The foot joins a picking arm to its pedestal. Heights count from its lower face, angles round its upright axis.

- Below: a plate with four M8 threads on a 170 mm circle at 0, 90, 180 and 270°. On the same circle 8 mm pins stand 7 mm up at 45° and 225°.
- Above: the first joint's spigot, 136.94 mm across, reaches down to 86.2 mm. It has twenty radial M4 threads at 91.1 mm, the first at 9°, and a 3 mm key pin at 180°, 95.5 mm up. The joint's housing, 151 mm across, begins at 100.5 mm.
- A rubber band covers the screws, on a seat 148 mm across from 85.7 mm up.
- Inside: a 129 mm plate with three M3 screws on a 120 mm circle. Its cable gland hangs 25 mm below it. The 7.5 mm cable leaves downward, or sideways if the pedestal is closed.
- Load: 530 N m of bending or torque.
- 4,000 a year.

Nearly every working surface is round, so I turn the foot from thick 6061-T6 tube and mill only the pockets, the notch and the slots. It is 190 mm across. Tipping about that rim at 530 N m, the far bolt takes about 1.9 kN, little for an M8.

Each bolt stands on a 20 mm floor in a pocket that opens outward at 70°, so head and key come in from above. The pocket's inner end is 76.5 mm from the axis, outside the 74 mm radius of the band seat, and leaves 11.5 mm of wall to the 130 mm bore.

One pin enters a round hole, the other a slot 10 mm long, which takes up errors in their distance. The gland plate lies on a ledge 70 mm up. That leaves 45 mm under the gland for the cable to turn toward a 13 mm notch, open below. The neck's wall is 5.5 mm, countersunk for the screws, with a slot for the key pin.

CAD program (build123d, mm):

```python
"""Foot."""

import math
from types import SimpleNamespace
from build123d import *

SHOULDER_HEIGHT = 180.7  # foot to J2
UPPER_OFFSET = 176
EDGE = 0.4  # lead-in on turned edges
SLIP = 0.04
SPIGOT_PLAY = 0.06
CLEAR = {3: 3.4, 4: 4.5, 5: 5.5, 6: 6.6, 8: 8.5}
SUNK_HEAD, SUNK_BELOW = 2.24, 0.3  # ISO 10642: head in diameters; its depth under the face
SLIDE_GAP, NOSE_RELIEF = 1.2, 0.8  # a neck ends so far short of the seam, and the next housing begins so far beyond it
KEY_SLOT = 3.2
KEY_SLOT_DEPTH = 5


def seam_size(name, d, band, rubber, bore, wall, screw, length, count, edge):
    """A greased spigot in a neck, held by radial screws under a rubber band; z = 0 at the band's far edge. The screws stand edge from the neck's end."""
    s = SimpleNamespace(**locals())
    s.neck_d, s.neck = d - 2 * rubber, band - SLIDE_GAP
    s.z_screw, s.z_tip = -SLIDE_GAP - edge, -band + 0.5
    s.angles = [(k + 0.5) * 360 / count for k in range(count)]
    return s


SHOULDER_SEAM = seam_size("Shoulder", d=151, band=14, rubber=1.5, bore=137, wall=8, screw=4, length=12, count=20, edge=7.4)
BEARING_WIDTH, TUBE_BEARING_WIDTH = 7, 4  # series 68 and 67
STAR = 2
LINING = 0.5
LINING_FRICTION = 0.4
PRESSURE_RING = 1
WAVE_SWING = 0.6
SHIM, WASHER_WIDTH = 0.5, 5  # the shim is picked with a torque wrench on the star, and sets the slip torque
CODE_RING, CODE_GAP = 3.5, 0.4  # encoder rings and their air gap
CODE_HUB = 4.5
CAM_KEY_LENGTH = 10
READER = (6, 8, 2.3)
HEAT_PLATE = 4
BOARD = 1.6
WIRE_PLATE_RISE = 15
BOARD_SHIM = 0.4


def joint_size(**sizes):
    """z runs along the joint from output to cap, x out of the side port, from where their axes cross."""
    j = SimpleNamespace(**sizes)
    j.r, j.port_r, j.flex_r = j.seam.d / 2, (j.seam.d - j.seam.rubber) / 2, j.frame * 1.27
    j.z_nose = -j.nose
    j.z_lip = j.z_nose + NOSE_RELIEF
    j.z_out = j.z_nose + j.flange
    j.z_ring = j.z_out + j.screw + 1
    j.z_hat = j.z_ring + j.ring
    j.z_plate = j.z_hat + j.hat
    j.z_seat = j.z_plate + j.plate
    j.z_front = j.z_out + 3 - BEARING_WIDTH
    j.z_teeth = j.z_out + 5
    j.z_rear = j.z_seat - 2.5 - BEARING_WIDTH
    j.z_rollers = j.z_hat - 3 - j.roller
    j.z_stack = j.z_seat + 1.5 + j.winding
    j.z_stack_end = j.z_stack + j.stack
    j.z_sleeve = j.z_stack_end + 2.5
    j.z_leads = j.z_stack_end + j.winding + 1.5
    j.z_guard = j.z_leads + 1.2
    j.z_star = j.z_leads + 3.5
    j.z_pressure = j.z_star + STAR + LINING
    j.z_clip = j.z_pressure + PRESSURE_RING + j.wave + WAVE_SWING + SHIM
    j.z_post = j.z_star + 10.5
    j.z_deck = j.z_post + HEAT_PLATE
    j.z_board = j.z_deck + BOARD_SHIM
    j.z_parts = j.z_board + BOARD
    j.z_motor_code = j.z_board - READER[2] - CODE_GAP - CODE_RING
    j.z_shaft_end = j.z_motor_code + CODE_RING
    j.z_steady = j.z_shaft_end - TUBE_BEARING_WIDTH
    j.z_output_code = j.z_parts + READER[2] + CODE_GAP
    j.z_hub = j.z_output_code + CODE_RING + CODE_HUB
    j.z_wire = j.z_deck + WIRE_PLATE_RISE
    j.z_axle_tie, j.z_port_tie = j.crown - 12, j.z_parts + 11
    j.z_key = j.z_teeth + 1 + CAM_KEY_LENGTH / 2
    j.z_mouth = j.z_front - 8
    j.x_face = j.port + j.seam.neck
    j.room_r, j.deck_r, j.post_r = j.gear_d / 2 - 1, j.gear_d / 2 - 2, j.motor_d / 2 + 5.5
    j.collar_r, j.hat_pilot_r, j.lead_r = j.gear_d / 2 - 0.4, j.race_r + 2, j.gap_d / 2 + 2
    j.guard_r = j.motor_d / 2 + 1
    j.washer_d = j.star_bore + 2 * WASHER_WIDTH
    j.wave_newtons = round(2000 * j.brake_nm / LINING_FRICTION / (j.star_bore + j.washer_d), -1)
    j.sockets = {**j.sockets, "brake": "PH 2"}
    j.gear_angles = [(k + 0.5) * 360 / j.screws for k in range(j.screws)]
    return j


SHOULDER = joint_size(
    name="Shoulder", seam=SHOULDER_SEAM, nose=81, port=UPPER_OFFSET - 81 - SHOULDER_SEAM.band, blend=5,
    rim=55.5, slope=19, crown=93, tilt=7, dome=4.5, round=12, cap_r=63, cap_angles=(30, 90, 150, 210, 270, 330), stays=(150, 210),
    frame=32, gear_d=142, flange=7, ring=33, hat=4, plate=8, teeth=14, race_r=55.5, roller=5,
    screw=5, screws=12, ring_screw_r=65.5, ring_screw=55, out_screw_r=48, out_screw=20,
    front=(6808, 40, 52), rear=(6809, 45, 58), steady=(6705, 25, 32), cam_bore=43, shaft_bore=30, tube_d=26,
    motor_d=94, stack=27, winding=5.5, gap_d=70, rotor_bore=51, motor_nm=3.5, motor_rpm=2020, motor_amps=15,
    star_bore=40, groove=37.5, clip=1.75, wave=0.6, brake_nm=4.2, brake=(39, 242),
    code_bore=36, motor_code_d=55, output_code_d=44, hub_screw=168, posts=(55, 180, 300), dowels=(90, 330), leads=75, tab=0,
    board_screws=[(63, a) for a in (45, 122, 184, 258, 318)], data={"axle": (54, -16), "port": (54, 16)},
    plugs={"axle": (40, -22), "port": (40, 22), "motor": (50, 112), "brake": (50, 272)}, sockets={"axle": "Nano-Fit 2x3", "port": "Nano-Fit 2x3", "motor": "MR30 3"},
    grams=dict(outer=1350, rollers=69, inner=950, seal=12, flex=270, cam=290, stator=630, rotor=325, front=33, rear=40, steady=7),
    lead_size="AWG16", lengths=dict(motor=(43, 65), brake=45, axle=(70, 90), port=(35, 28)), gear_nm=(280, 430, 840), rated=280, peak=330, speed=120)
FOOT_D, FOOT_RIM, FOOT_BLEND, FOOT_HEIGHT = 190, 18, 12, SHOULDER_HEIGHT - SHOULDER.nose
FOOT_BORE = 130
FOOT_BOLT, FOOT_BOLT_R, FOOT_BOLTS = 8, 85, (0, 90, 180, 270)
POCKET_FLOOR, POCKET_R, POCKET_SPREAD = 20, 8.5, 35
FOOT_DOWEL, FOOT_DOWEL_DEPTH, FOOT_DOWEL_SLOT, FOOT_DOWELS = 8, 9, 10, (45, 225)  # a hole and a slot
OUTLET_D, OUTLET_Z, OUTLET_ANGLE = 13, 11, -45  # notch, open below, by which the cable leaves when the foot stands on a flat plate
LEDGE_BORE, LEDGE, LEDGE_Z = 112, 8, 70  # so high that the cable bends to the notch inside the foot
GLAND_SCREW_R = 60
GLAND_SCREWS = (20, 140, 260)
DOWN = (Align.CENTER, Align.CENTER, Align.MAX)


def polar(r, angle, *z):
    return (r * math.cos(math.radians(angle)), r * math.sin(math.radians(angle)), *z)


def radial(r, angle, z):
    """A place on a round face, with its z pointing outward."""
    return Rot(0, 0, angle) * Pos(r, 0, z) * Rot(0, 90, 0)


def broken(corners, edge=EDGE):
    """The corners (r, z) of a half section, with each square outside corner chamfered."""
    around = [(Vector(*corners[k - 1]), Vector(*b), Vector(*corners[(k + 1) % len(corners)])) for k, b in enumerate(corners)]
    sense = sum(b.cross(c).Z for _, b, c in around)
    points = []
    for a, b, c in around:
        come, go = (b - a).normalized(), (c - b).normalized()
        size = min(edge, 0.4 * (b - a).length, 0.4 * (c - b).length)
        square = b.X > 0 and abs(come.dot(go)) < 1e-6 and come.cross(go).Z * sense > 0
        points += [b - come * size, b + go * size] if square else [b]
    return [(p.X, p.Y) for p in points]


def half_section(points, blends=None):
    """blends gives some of the corners a radius."""
    with BuildSketch(Plane.XZ) as sketch:
        with BuildLine():
            Polyline(*points, close=True)
        make_face()
        for corner, radius in (blends or {}).items():
            fillet(sketch.vertices().sort_by_distance(corner)[0], radius)
    return sketch.sketch


def make_turned(points):
    with BuildPart() as piece:
        revolve(half_section(points), Axis.Z)
    return piece.part


def sunk_d(screw):
    return SUNK_HEAD * screw + 2 * SUNK_BELOW


def drill(places, d, depth):
    """Holes that go down from each place."""
    with Locations(*places):
        Cylinder(d / 2, depth, align=DOWN, mode=Mode.SUBTRACT)


def countersink(places, screw, depth):
    hole, mouth = CLEAR[screw] / 2, sunk_d(screw) / 2
    cutter = make_turned([(0, -depth), (hole, -depth), (hole, hole - mouth), (mouth + 1, 1), (0, 1)])
    with Locations(*places):
        add(cutter, mode=Mode.SUBTRACT)


def cross_drill(places, d, depth):
    """Holes into a round face."""
    drill([at * Pos(0, 0, 0.2) for at in places], d, depth + 0.2)


def neck_screw_places(s, at):
    return [at * radial(s.neck_d / 2, a, s.z_screw) for a in s.angles]


def cut_neck(s, at):
    """Countersunk holes and key slot of a seam's outer half."""
    countersink(neck_screw_places(s, at), s.screw, (s.neck_d - s.bore) / 2 + 1)
    with Locations(at * Pos(-(s.bore + s.neck_d) / 4, 0, -SLIDE_GAP)):
        Box((s.neck_d - s.bore) / 2 + 2, KEY_SLOT, 2 * KEY_SLOT_DEPTH, mode=Mode.SUBTRACT)


def foot_section():
    s, top = SHOULDER_SEAM, FOOT_HEIGHT
    return broken([(FOOT_BORE / 2, 0), (FOOT_D / 2, 0), (FOOT_D / 2, FOOT_RIM), (s.d / 2 + 0.5, top - s.band), (s.neck_d / 2, top - s.band), (s.neck_d / 2, top - SLIDE_GAP),
                   (s.bore / 2, top - SLIDE_GAP), (s.bore / 2, top - s.band), (FOOT_BORE / 2, top - s.band),
                   (FOOT_BORE / 2, LEDGE_Z), (LEDGE_BORE / 2, LEDGE_Z), (LEDGE_BORE / 2, LEDGE_Z - LEDGE), (FOOT_BORE / 2, LEDGE_Z - LEDGE)])


FOOT_BLENDS = {(FOOT_D / 2, FOOT_RIM): FOOT_BLEND}
OUTLET_PLACE = radial(FOOT_D / 2, OUTLET_ANGLE, OUTLET_Z)

apex = FOOT_BOLT_R - POCKET_R / math.sin(math.radians(POCKET_SPREAD))
with BuildPart() as foot:
    revolve(Rot(0, 0, 135) * half_section(foot_section(), FOOT_BLENDS), Axis.Z)
    for a in FOOT_BOLTS:
        with BuildSketch(Plane(Rot(0, 0, a) * Pos(apex, 0, POCKET_FLOOR))) as pocket:
            Polygon((0, 0), polar(50, -POCKET_SPREAD), polar(50, POCKET_SPREAD), align=None)
            fillet(pocket.vertices().sort_by(Axis.X)[0], POCKET_R)
        extrude(amount=FOOT_HEIGHT, mode=Mode.SUBTRACT)
    drill([polar(FOOT_BOLT_R, a, POCKET_FLOOR) for a in FOOT_BOLTS], CLEAR[FOOT_BOLT], POCKET_FLOOR)
    drill([polar(FOOT_BOLT_R, FOOT_DOWELS[0], FOOT_DOWEL_DEPTH)], FOOT_DOWEL + SLIP, FOOT_DOWEL_DEPTH)
    with BuildSketch(Plane(Rot(0, 0, FOOT_DOWELS[1]) * Pos(FOOT_BOLT_R, 0, 0))):
        SlotOverall(FOOT_DOWEL_SLOT, FOOT_DOWEL + SPIGOT_PLAY)
    extrude(amount=FOOT_DOWEL_DEPTH, mode=Mode.SUBTRACT)
    drill([polar(GLAND_SCREW_R, a, LEDGE_Z) for a in GLAND_SCREWS], 3, LEDGE)
    cross_drill([OUTLET_PLACE], OUTLET_D, (FOOT_D - FOOT_BORE) / 2 + 2)
    with Locations(Rot(0, 0, OUTLET_ANGLE)):
        Box(FOOT_D, OUTLET_D, OUTLET_Z, align=(Align.MIN, Align.CENTER, Align.MIN), mode=Mode.SUBTRACT)
    cut_neck(SHOULDER_SEAM, Pos(0, 0, FOOT_HEIGHT))

result = foot.part
```
